Each fork of our stacker has two upright plates behind the carriage face, but only the inner one carries mast rollers. This piece leads the outer plate's load across to it.

Datum: the face's back (x, rearwards), the inner plate's outer side (y, outwards) and the fork's top (z). The outer plate's inner side is at y 140. Both plates reach at least back to x 62 and up to z 80. A mast upright slides past at x 56. Under the fork lies the truck's leg, and nothing here may hang below z −6, where the lowered fork comes to rest. It rests on the leg's two cheeks, at y 8 to 23 and y 113 to 128, and only a weld bead beside them may hang lower.

In the worst case half the fork's load passes through: 3.4 kN, with a turning moment of 2.1 kN m about the y axis. All neighbours are weldable steel. Two a truck, so 800 a year.

The moment twists the piece along its length, so a compact solid section suits it better than a plate. A bar of 80 × 50 mm sees about 44 MPa in torsion from 2.1 kN m. The 3.4 kN over 140 mm adds only about 9 MPa in bending.

The 50 mm depth leaves 6 mm to the sliding upright. From z −6 the 80 mm height ends at z 74, inside both plates, so each end can be welded along its top, back and underside; its front edge lies against the face. The beads under the block may be 6 mm wide at most, as the nearer cheek of the leg starts 8 mm from the inner plate. The underside is level with the fork's resting height, and the block can land on the leg with it.

It is S355 like a loaded weldment needs, sawn to 140 mm from flat bar. It has no holes and needs no machining, because the welds take up the saw's tolerance.

The model, in CadQuery:

```python
"""Heel block. z = 0 is its underside, which lies 6 mm below the fork's top."""

import cadquery as cq

FORK_Y = 330
RIB_T = 20
RIB_Y = 86
HEEL_W, HEEL_H = 50, 80  # a block joins each fork's two shanks
BRACKET_Y = 266

HEEL_Y = (BRACKET_Y, FORK_Y + RIB_Y - RIB_T / 2)

result = cq.Workplane("XY").box(
    HEEL_W, HEEL_Y[1] - HEEL_Y[0], HEEL_H, centered=False
)
```
